This bolt holds a drawer shut and snaps in by itself on closing. Take x outward from the centre of the latch's neck, y back from the faceplate's front.

The bolt fits on the neck, 8 x 7 mm, whose end is at y 5.5; a 2.9 mm screw enters it from behind. They move together 2.7 mm inward. The faceplate's back is at y 1.5; its window for the neck is 7.6 mm high.

The housing's side, 1 mm thick, has its inner face at x 15. It has a window from y 4.7 to 9.7, 17 mm high, behind a bar that starts at y 1.5. A rack ear lies beyond, at x 17. The drawer's own side is notched 16 mm high.

A spring, 3.6 mm in diameter, runs at y 3.5 from x -4 to -13. Its fixed seat, 4 mm wide, reaches y 5.25 and x -14.5. The spring must not buckle out sideways.

Pull on each bolt: 25 N. Quantity: 8,000 a year.

The nose reaches x 16.5: right through the housing's side, yet 0.5 mm short of the ear. Moved inward it stands at 13.8 and clears the side by 1.2 mm. Its square front face lies at y 5.5, 0.8 mm behind the bar. A ramp on its back, 2.8 mm deep, meets the bar on closing and pushes the bolt in.

The body is a plate 15 mm high and 2.5 mm thick. At the screw, 25 N x 15.5 mm on the plate alone, less the hole, gives 32 MPa, which PA6 carries; the rails in front of it lower that.

Those rails, 1.7 mm thick, do three jobs. They run on the faceplate's back with 0.3 mm of play, form a pocket that keys the bolt to the neck, and enclose the spring in a 4.6 mm channel that also takes its seat.

Around the seat the channel is sunk 0.3 mm, to y 5.8, and widened to 5.2 mm, from its open inner end to x -9.5. A floor at y 5.5 would stand 0.25 mm from the seat's end, less than the 0.3 mm of play, so a bolt drawn forward would rub on the seat 0.05 mm before its rails reach the faceplate. At 4.6 mm the seat's sides would have 0.3 mm each, but the neck can drop 0.3 mm in its window and the bolt sit 0.15 mm low on the neck, 0.45 mm in all, so the channel's wall could rub there too. The sunk part leaves 0.25 mm at the seat's end with the rails on the faceplate, and 0.15 mm at its sides after that drop. The rails are 1.4 mm thick there and the plate 2.2 mm. With the bolt moved inward, the seat reaches x -10.3 on it, still within the sunk part.

It is injection moulded and parts at the catching face, so no side pin is needed.

CAD program (FreeCAD, mm):

```python
"""Latch bolt."""

import math

import FreeCAD as App
import Part
from FreeCAD import Vector

FRONT_T = 1.5  # faceplate
BLEND_R = 0.5
LATCH_PLAY = 0.3
DRAFT = 0.6
NECK_L = 8
NECK_H = 7
BOLT_Y, BOLT_T, BOLT_H, BOLT_IN, BOLT_HOLE = 5.5, 2.5, 15, -18.5, 3.2
RAIL_IN, RAIL_OUT, RAIL_T = -17.5, 12, 1.7
NOSE_X, NOSE_T, NOSE_LAND, RAMP_L = 16.5, 4, 0.6, 2.8
SEAT_W = 4
ROOM_Y, ROOM_W, ROOM_END = 5.8, 5.3, -9.5  # room for the seat; the draft brings its width to 5.2 at the floor

back, neck_l, neck_h, channel = BOLT_Y + BOLT_T, NECK_L + LATCH_PLAY, NECK_H + LATCH_PLAY, SEAT_W + 2 * LATCH_PLAY
slope = math.tan(math.radians(DRAFT))

# The nose has a square face to catch and a ramp to slam shut
outline = [(BOLT_IN, BOLT_Y), (NOSE_X, BOLT_Y), (NOSE_X, BOLT_Y + NOSE_LAND), (NOSE_X - RAMP_L, BOLT_Y + NOSE_T),
           (RAIL_OUT, back), (BOLT_IN, back)]
bolt = Part.Face(Part.makePolygon([Vector(x, y, -BOLT_H / 2) for x, y in outline + outline[:1]]))
bolt = bolt.extrude(Vector(0, 0, BOLT_H))

# Rails run on the faceplate's back, house the spring and key the bolt to the neck
x, z, rail_z = neck_l / 2, neck_h / 2, channel / 2
inner = [(RAIL_IN, rail_z), (-x, rail_z), (-x, z), (x, z), (x, rail_z), (RAIL_OUT - RAIL_T, rail_z)]
x, z, rail_z = x + RAIL_T, z + RAIL_T, rail_z + RAIL_T
outer = [(RAIL_OUT, rail_z), (x, rail_z), (x, z), (-x, z), (-x, rail_z), (RAIL_IN, rail_z)]
half = outer + inner
corners = [Vector(x, 0, z) for x, z in half] + [Vector(x, 0, -z) for x, z in reversed(half)]


def rail_section(y, inset):
    """Outline of the rails at height y, drawn in by inset, with concentric corner arcs."""
    r = 1.2 * BLEND_R
    arcs = []
    for i, corner in enumerate(corners):
        u = (corners[i - 1] - corner).normalize()
        v = (corners[(i + 1) % len(corners)] - corner).normalize()
        centre = corner + (u + v) * r + Vector(0, y, 0)
        radius = r - inset * u.cross(v).y  # outside corners tighten, inside corners open up
        arcs.append((centre - v * radius, centre - (u + v) * (radius / math.sqrt(2)), centre - u * radius))
    edges = []
    for i, (start, middle, end) in enumerate(arcs):
        edges.append(Part.Arc(start, middle, end).toShape())
        edges.append(Part.LineSegment(end, arcs[(i + 1) % len(arcs)][0]).toShape())
    return Part.Wire(edges)


rail_h = BOLT_Y - FRONT_T - LATCH_PLAY
rails = Part.makeLoft([rail_section(BOLT_Y, 0), rail_section(BOLT_Y - rail_h, rail_h * slope)], True, True)

# The channel is deeper and wider around the spring's seat
inset = (ROOM_Y - FRONT_T) * slope
seat_room = Part.makeWedge(
    BOLT_IN - 1, FRONT_T, -ROOM_W / 2, -ROOM_W / 2 + inset, BOLT_IN - 1,
    ROOM_END, ROOM_Y, ROOM_W / 2, ROOM_W / 2 - inset, ROOM_END - inset,
)

# Blend the foot of the rails into the bolt
rail_foot = App.BoundBox(
    RAIL_IN - 0.5, BOLT_Y - 0.5, -BOLT_H / 2 + 0.5,
    RAIL_OUT + 0.5, BOLT_Y + 0.5, BOLT_H / 2 - 0.5,
)
result = bolt.fuse(rails)
result = result.makeFillet(BLEND_R, [e for e in result.Edges if rail_foot.isInside(e.BoundBox)])
hole = Part.makeCylinder(BOLT_HOLE / 2, BOLT_T + 2, Vector(0, BOLT_Y - 1, 0), Vector(0, 1, 0))
result = result.cut(hole).cut(seat_room)
Part.show(result)
```
